We need the driven gear of a robot joint, 20 a year. It swings 46° each way about a 6 mm pin. Datum: the pin's axis, with the teeth toward -y.

The worm is hardened, polished steel. Its axis crosses at right angles 30.09 mm from the pin. It has seven right-hand threads of normal module 1 and 20° pressure angle, pitch radius 7 mm, crest radius 8 mm, lead 25.4 mm. The joint must turn once for 5.71 turns of the worm.

A drive block lies against one face, with M3 threads at x = ±5, y = -5.5 and a ledge at y = 6.05. On the other side a bush's flange stands 8.1 mm from the block's face, with a fixed frame right behind it. Nothing else may stick out there. The chain that drives the worm passes the rim on this side: 8 mm from the block's face it comes within 24.7 mm of the pin's axis, and the gear must clear it.

Joint torque peaks at 6.7 N m. The gear runs greased, indoors.

The ratio asks for 7 × 5.71 = 40 teeth, so the pitch radius is 30.09 - 7 = 23.09 mm. Tooth force at the peak is 6.7 / 0.0231 = 290 N, with the threads sliding across the flanks. Phosphor bronze suits that against hardened steel.

A throated wheel is turned, its gaps are hobbed, and the sector is cut out. The hob has the worm's form, but is 16.5 mm across and has threads 0.12 mm thicker, for root clearance and backlash; it stands 30.09 mm from the wheel's axis at full depth and turns 40 times for 7 turns of the wheel. Gaps milled singly in a dividing head would not fit the thread. The rim wraps round the worm and the flanks follow its thread, so they touch along lines and not at points.

Fifteen gaps cover 67.5° each side, which leaves 21° of teeth in hand at the stop. The rim is 8 mm wide. Inside it a 2 mm recess leaves a 6 mm web and sinks the screw heads below the bush side; a central boss keeps the full width to run against the flange. The straight back edge at y = 6 keys on the ledge. Three 7 mm holes save weight.

The model, in CadQuery:

```python
"""Worm sector. Cut from a throated wheel, whose rim wraps round the worm."""

import math
import cadquery as cq

CLEAR = {2: 2.2, 2.5: 2.7, 3: 3.2}  # ISO 273, fine
LEAD_IN = 0.3
PIVOT_BORE = 6.02
MODULE, PRESSURE, HELIX, STARTS, TEETH = 1, 20, 30, 7, 40
WORM_R = STARTS * MODULE / math.sin(math.radians(HELIX)) / 2
SECTOR_R = TEETH * MODULE / math.cos(math.radians(HELIX)) / 2
CENTRES = WORM_R + SECTOR_R
LEAD = 2 * math.pi * WORM_R * math.tan(math.radians(HELIX))
FLANK = math.degrees(math.atan(math.tan(math.radians(PRESSURE)) / math.cos(math.radians(HELIX))))  # in the worm's axial section
ADDENDUM, DEDENDUM, BACKLASH = MODULE, 1.25 * MODULE, 0.12
THROAT_R, ROOT_R = WORM_R - ADDENDUM, WORM_R + DEDENDUM  # about the worm's axis
SECTOR_RIM, RIM_CHAMFER = 24.4, 0.8  # clear of the chain
SECTOR_W = 8
SECTOR_WEB = 6
SECTOR_RECESS_R = 19.5
SECTOR_HALF = 67.5
SECTOR_HUB, SECTOR_BACK, SECTOR_BOSS_D, SECTOR_GAPS = 8, 6, 8.6, 15
SECTOR_SCREWS = [(-5, -5.5), (5, -5.5)]
LIGHT_D, LIGHT_R, LIGHT_STEP = 7, 14.5, 38


def polar(r, angle):
    return r * math.cos(math.radians(angle)), r * math.sin(math.radians(angle))


def thread_half(r, play=0):
    """Half a thread's thickness along the worm, at this radius."""
    return LEAD / STARTS / 4 + play / 2 - (r - WORM_R) * math.tan(math.radians(FLANK))


def root_at(z):
    return CENTRES - math.sqrt(ROOT_R**2 - z * z)


def sector_flank(r, z, side):
    """How far round the sector a thread sweeps while the two turn together, at radius r and z from the middle plane."""
    reach = math.acos(min(1, root_at(z) / r))

    def swept(turn):
        across = CENTRES - r * math.cos(turn)
        along = LEAD * math.atan2(z, across) / math.tau + side * thread_half(min(math.hypot(across, z), WORM_R + ADDENDUM), BACKLASH)
        return side * (turn - (r * math.sin(turn) - along) / SECTOR_R)

    return side * math.degrees(max(swept(reach * k / 40) for k in range(-40, 41)))


def tooth_gap():
    """The room that a thread sweeps out of the rim, on -y: the flanks touch the worm along lines."""
    sections = []
    for z in [k * (SECTOR_W / 2 + 0.5) / 4 for k in range(-4, 5)]:
        radii = [root_at(z) + (SECTOR_RIM + 0.1 - root_at(z)) * (k / 6) ** 1.5 for k in range(7)]
        left, right = ([polar(r, 270 + sector_flank(r, z, side)) for r in radii] for side in (-1, 1))
        section = (
            cq.Workplane("XY", origin=(0, 0, z))
            .spline(right, parameters=list(range(7)))
            .lineTo(*left[-1])
            .spline(left[::-1], parameters=list(range(7)))
            .close()
        )
        sections.append(section.val())
    return cq.Workplane(obj=cq.Solid.makeLoft(sections))


GAP_TURNS = [360 * (k - SECTOR_GAPS // 2) / TEETH for k in range(SECTOR_GAPS)]


def sector_outline():
    far = SECTOR_R + 4
    reach = [polar(far, 270 + k * SECTOR_HALF / 3) for k in range(-3, 4)]
    neck = -SECTOR_HUB / math.tan(math.radians(SECTOR_HALF))  # where the hub's sides meet the sector's
    hub = [(SECTOR_HUB, neck), (SECTOR_HUB, SECTOR_BACK), (-SECTOR_HUB, SECTOR_BACK), (-SECTOR_HUB, neck)]
    return (
        cq.Workplane("XY")
        .polyline(reach + hub)
        .close()
        .extrude(SECTOR_W, both=True)
        .edges("|Z")
        .edges(">>Y[-2]")
        .fillet(3.5)
        .edges("|Z")
        .edges(">Y")
        .fillet(2)
    )


LIGHT_HOLES = [polar(LIGHT_R, 270 + k * LIGHT_STEP) for k in (-1, 0, 1)]

outline, gap = sector_outline(), tooth_gap()
sector = (
    cq.Workplane("XY")
    .cylinder(SECTOR_W, SECTOR_RIM)
    .edges("%CIRCLE")
    .chamfer(RIM_CHAMFER)
    .cut(cq.Workplane(obj=cq.Solid.makeTorus(CENTRES, THROAT_R)))
    .intersect(outline)
)
for turn in GAP_TURNS:
    sector = sector.cut(gap.rotate((0, 0, 0), (0, 0, 1), turn))

recess = (
    cq.Workplane("XY", origin=(0, 0, SECTOR_W / 2 - SECTOR_WEB))
    .circle(SECTOR_RECESS_R)
    .circle(SECTOR_BOSS_D / 2)
    .extrude(-SECTOR_W)
)
sector = (
    sector.cut(recess)
    .faces(">Z")
    .workplane(origin=(0, 0, 0))
    .pushPoints([(0, 0)])
    .cskHole(PIVOT_BORE, PIVOT_BORE + 2 * LEAD_IN, 90)
    .pushPoints(SECTOR_SCREWS)
    .hole(CLEAR[3])
    .pushPoints(LIGHT_HOLES)
    .hole(LIGHT_D)
)

result = sector
```
